- Closes the top of a circuit breaker's mechanism frame and seats three release coils.
- Datum, in mm: x to the right from the frame's middle, y rearward from the housing's front face.
- Two side plates, 3 thick, have their inner faces at x ±45.5. The part rests on their level top edges from y -112 to -12. Hooks at both ends of that stretch leave 3.2 of height; the part enters them sideways.
- The coils need openings of 25 diameter at (-26, -42), (26, -42) and (26, -93.5), and their plungers work downward through the part. One post with an 8 mm tail, at (0, -68), clamps all three.
- A latch lever's finger rests against the underside at y -63, x 23 to 33. This sets the latch's bite.
- Accessories need a ledge outside the right side plate, y -97 to -32, out to x 85.
- Light loads, dry indoor air; 20,000 a year.

Everything this part carries can lie in one plane, so I make it a flat blank of S355, pierced and blanked in one die, then zinc plated. There is no bend to hold to size.

It is 3 mm thick, which leaves 0.2 in the hooks' 3.2 mm slots. Along each side a tongue 99.6 long lies between hooks 100 apart. The tongues' corners are rounded to 1.5, so that they find their way in from the side. Before and behind the tongues the plate is 91 wide and fits between the side plates, which keeps their tops from leaning inward.

The three 25 mm holes surround the post's 8 mm hole. The two on the right are 51.5 apart, which leaves 26.5 of solid plate between them. The latch lever's finger rests there.

The ledge is simply a wing of the same blank, 36.5 beyond the side plate. There are also a hatch in the wing, a notch in the left edge, three small windows and seven small holes.

The part in CadQuery (millimetres):

```python
"""Top plate. Seat of the release coils, with a wing for the accessories; its tongues' round corners lead it into the side plates' hooks."""

import cadquery as cq

PLAY = 0.2  # between each end of a tongue and the hook there
PLATE = 3
INSIDE, OUTSIDE = 45.5, 48.5  # faces of the side plates
FRONT = -119
HOOKS = (-112, -12)
RIVET_D = 8
POST = (0, -68)
COIL_SEATS, COIL_D = [(-26, -42), (26, -42), (26, -93.5)], 25  # the top plate's sizes are (x, y)
DECK_HOLES = {8: [(-34.5, -16), (17.5, -16)], 6: [(-39.5, -107.5), (43.5, -73.5)], 3: [(-9, -94.5), (72, -71.5), (79, -89)]}
DECK_WINDOWS = [(-23.5, -14, -110.5, -98), (0.5, 10, -110.5, -98), (-7, 7, -37, -28)]
DECK_HATCH = [(49.5, -52, 1.5), (68, -52, 1.5), (68, -67, 1.5), (64, -67, 1.5), (64, -85, 1.5), (49.5, -85, 1.5)]
DECK_NOTCH = [(-OUTSIDE, -74), (-23, -79.5, 1.5), (-23, -85.5, 1.5), (-36, -87), (-OUTSIDE, -96)]
WING = [(OUTSIDE, -97, 1.5), (85, -97, 2), (85, -32, 2), (OUTSIDE, -32, 1.5)]


def profile(*corners):
    """A polygon through (u, v) or, with a rounded corner, (u, v, radius)."""
    points = [c[:2] for c in corners]
    sketch = cq.Sketch().polygon(points + points[:1])
    for u, v, radius in (c for c in corners if len(c) == 3):
        sketch = sketch.reset().vertices(cq.selectors.NearestToPointSelector((u, v, 0))).fillet(radius)
    return sketch.reset()


fore, aft, back, lead = HOOKS[0] + PLAY, HOOKS[1] - PLAY, -PLATE - 1, PLATE / 2
outline = profile((-INSIDE, FRONT), (INSIDE, FRONT), (INSIDE, fore), (OUTSIDE, fore, lead), *WING, (OUTSIDE, aft, lead), (INSIDE, aft), (INSIDE, back),
                  (-INSIDE, back), (-INSIDE, aft), (-OUTSIDE, aft, lead), *DECK_NOTCH, (-OUTSIDE, fore, lead), (-INSIDE, fore))

plate = (
    cq.Workplane("XY")
    .placeSketch(outline)
    .extrude(PLATE)
    .faces(">Z")
    .workplane(origin=(0, 0, PLATE))
    .pushPoints(COIL_SEATS)
    .hole(COIL_D)
    .pushPoints([POST])
    .hole(RIVET_D)
)
for d, at in DECK_HOLES.items():
    plate = plate.pushPoints(at).hole(d)

for u0, u1, v0, v1 in DECK_WINDOWS:
    window = (
        cq.Workplane("XY")
        .center((u0 + u1) / 2, (v0 + v1) / 2)
        .rect(u1 - u0, v1 - v0)
        .extrude(PLATE)
        .edges("|Z")
        .fillet(1)
    )
    plate = plate.cut(window)

plate = plate.cut(cq.Workplane("XY").placeSketch(profile(*DECK_HATCH)).extrude(PLATE))

result = plate
```
